Inside the rear tower of a pool cleaner, water comes up a soft tube and has to turn rearward into the thrust jet. Measured from the corner where the two axes cross:
- Jet side: an ASA spigot, 10 mm across and 6 mm long, points at the corner. The shoulder behind it is 12 mm from there. On top of the shoulder a key, 2 mm wide, stands 1.4 mm proud.
- Tube side: soft PVC, 9.5 mm bore and 12.7 mm outside, coming straight up and ending 8.5 mm below the corner. A cable tie goes round it.
- Water: 0.14 l/s at up to 2.1 bar, with little loss.
- The joint to the spigot is never opened, and must point the tube straight down.
- 40,000 a year.

At 0.14 l/s a 6 mm bore runs at 5 m/s, a velocity head of 0.12 bar. That is acceptable, and the bore still leaves about 1.5 mm of wall inside a 9.5 mm barb.

The elbow is moulded in ASA, so that it can be cemented to the ASA spigot. The pressure pushes it off with 78.5 mm² × 0.21 = 16 N, over some 190 mm² of cemented surface. The socket is 6.4 mm deep, with about 2 mm of wall. A keyway at its top fits over the key, so the tube side can only point down.

The barb is 16 mm long. Its ridge stands 0.55 mm proud near the tip, with a plain length behind it for the cable tie. Two core pins, one from each leg, meet at the corner, and the mould parts through both legs. The back of the bend is rounded outside, which spares a thick edge there. Over the square end of the bore it leaves 1.4 mm of wall, against 2.2 mm at the back and 2.4 mm at the sides. At 2.1 bar that thinnest place carries only some 0.21 × 3.1 / 1.4 = 0.5 MPa.

CAD program (CadQuery, mm):

```python
"""Elbow."""

import math
import cadquery as cq

CORE_DRAFT = 0.6
PLAY = 0.1
BARB_D = 9.5
BARB_BORE = 6
BARB_L = 16
BARB_RIDGE = 0.55
ELBOW_REACH = 12
ELBOW_DROP = 8
SPIGOT_D = 10


def slope(depth, angle):
    return depth * math.tan(math.radians(angle))


def barb(root):
    """A tail for 3/8 inch tube."""
    r = BARB_D / 2
    return (
        cq.Workplane("XZ", origin=root)
        .polyline([(0, 1), (r, 1), (r, 5 - BARB_L), (r + BARB_RIDGE, 4.6 - BARB_L), (r - 0.4, -BARB_L), (0, -BARB_L)])
        .close()
        .revolve(360, (0, 0, 0), (0, 1, 0))
    )


def barb_bore(root, start=-4.0, end=BARB_L + 1):
    r = BARB_BORE / 2
    return (
        cq.Workplane("XZ", origin=root)
        .polyline([(0, -start), (r, -start), (r + slope(end - start, CORE_DRAFT), -end), (0, -end)])
        .close()
        .revolve(360, (0, 0, 0), (0, 1, 0))
    )


KEY_W, KEY_L = 2, 1.4


def elbow_cores():
    """The cores of the socket with its keyway and of the barb, which meet at the corner."""
    floor, r = ELBOW_REACH - 6.4, SPIGOT_D / 2
    socket = (
        cq.Workplane("XY")
        .polyline([(0, -3.2), (3.1, -3.2), (3.25, floor), (r + 0.02, floor), (r + 0.1, ELBOW_REACH - 0.4), (r + 0.5, ELBOW_REACH), (0, ELBOW_REACH)])
        .close()
        .revolve(360, (0, 0, 0), (0, 1, 0))
    )
    keyway = (
        cq.Workplane("XZ", origin=(0, ELBOW_REACH, 0))
        .center(0, 4)
        .rect(KEY_W + 2 * PLAY, 8)
        .extrude(KEY_L + PLAY)
    )
    return socket.union(keyway), barb_bore((0, 0, -ELBOW_DROP), 1 - ELBOW_DROP)


# the rounded heel runs tangent into the slightly leaning side
lean = math.atan2(5.6 - 5.5, 3 + 5.4)
reach = 4.5 * math.tan(math.pi / 4 - lean / 2)

body = (
    cq.Workplane("XY")
    .moveTo(0, -5.4)
    .lineTo(5.5 - reach, -5.4)
    .tangentArcPoint((5.5 + reach * math.sin(lean), -5.4 + reach * math.cos(lean)), relative=False)
    .lineTo(5.6, 3)
    .lineTo(7.2, 4)
    .lineTo(7.2, ELBOW_REACH)
    .lineTo(0, ELBOW_REACH)
    .close()
    .revolve(360, (0, 0, 0), (0, 1, 0))
)
neck = (
    cq.Workplane("XZ")
    .polyline([(0, 0), (10.4 / 2, 0), (10.8 / 2, -ELBOW_DROP), (0, -ELBOW_DROP)])
    .close()
    .revolve(360, (0, 0, 0), (0, 1, 0))
)

elbow = body.union(neck).union(barb((0, 0, -ELBOW_DROP)))
for core in elbow_cores():
    elbow = elbow.cut(core)

result = elbow
```
